If a robot's control fails, its turret must be stopped before it winds up the cables. A dog under the turret then runs into this post, which stands upright in the base, 183 mm from the turret's axis.

Heights are from the floor. The base offers a solid iron block 58 mm wide, with its top at 181 mm and room for a socket down to 131 mm. An M8 set screw reaches in from the side at 138 mm. The dog passes at 275 to 296.5 mm, and turret lugs sweep over at 297 mm. A polyurethane bush, 21.5 mm bore, 30 mm outside, 20 mm long, softens the blow and has to sit at the dog's height.

The drive can push with 2450 N m, and the post must stand that. In a crash at full speed it should bend and spare the base; fitters then change it. 300 a year, in dust and coolant mist.

The post has to survive the drive's push yet yield before the base does, so its diameter is the main decision. The push is 2450 / 0.183 = 13.4 kN, and it acts at about 284 mm, 103 mm above the socket's mouth. With 36 mm diameter the stress there is 13,400 × 103 / 4580 ≈ 300 MPa. That is close to the yield of plain C45, so a harder blow bends it.

C45 bends rather than snaps, and a plain turned bar is cheap to replace. The lower 50 mm stand in the socket, where the set screw holds it.

The top steps down to a 22 mm spigot, and the 21.5 mm bush is stretched over it. The bush rests on the step at 273 mm and covers most of the dog's height. The post ends at 294 mm, 3 mm below the lugs.

The part in FreeCAD (millimetres):

```python
"""Stop post."""

import FreeCAD as App
import Part
from FreeCAD import Vector

POST_D = 36
POST_SEAT = 181
POST_TOP = 294
POST_SUNK = 50
POST_FOOT = POST_SEAT - POST_SUNK
BUFFER, BUFFER_SEAT = (21.5, 30, 20), 22  # the bush on its top: bore, outside, length, and the spigot that it is stretched over
BUFFER_Z = POST_TOP - BUFFER[2] - 1
# a turned piece: (radius, z) from its lower end to its upper
STOP_POST = [(POST_D / 2 - 1, POST_FOOT), (POST_D / 2, POST_FOOT + 1), (POST_D / 2, BUFFER_Z - 1), (POST_D / 2 - 1, BUFFER_Z), (BUFFER_SEAT / 2, BUFFER_Z),
             (BUFFER_SEAT / 2, POST_TOP - 1), (BUFFER_SEAT / 2 - 1, POST_TOP)]


def lathe(outside):
    """A turned piece from its outside."""
    low, high = outside[0][1], outside[-1][1]
    points = [Vector(r, 0, z) for r, z in [*outside, (0, high), (0, low)]]
    profile = Part.Face(Part.makePolygon([*points, points[0]]))
    return profile.revolve(Vector(0, 0, 0), Vector(0, 0, 1), 360)


post = lathe(STOP_POST)

result = post
Part.show(result)
```
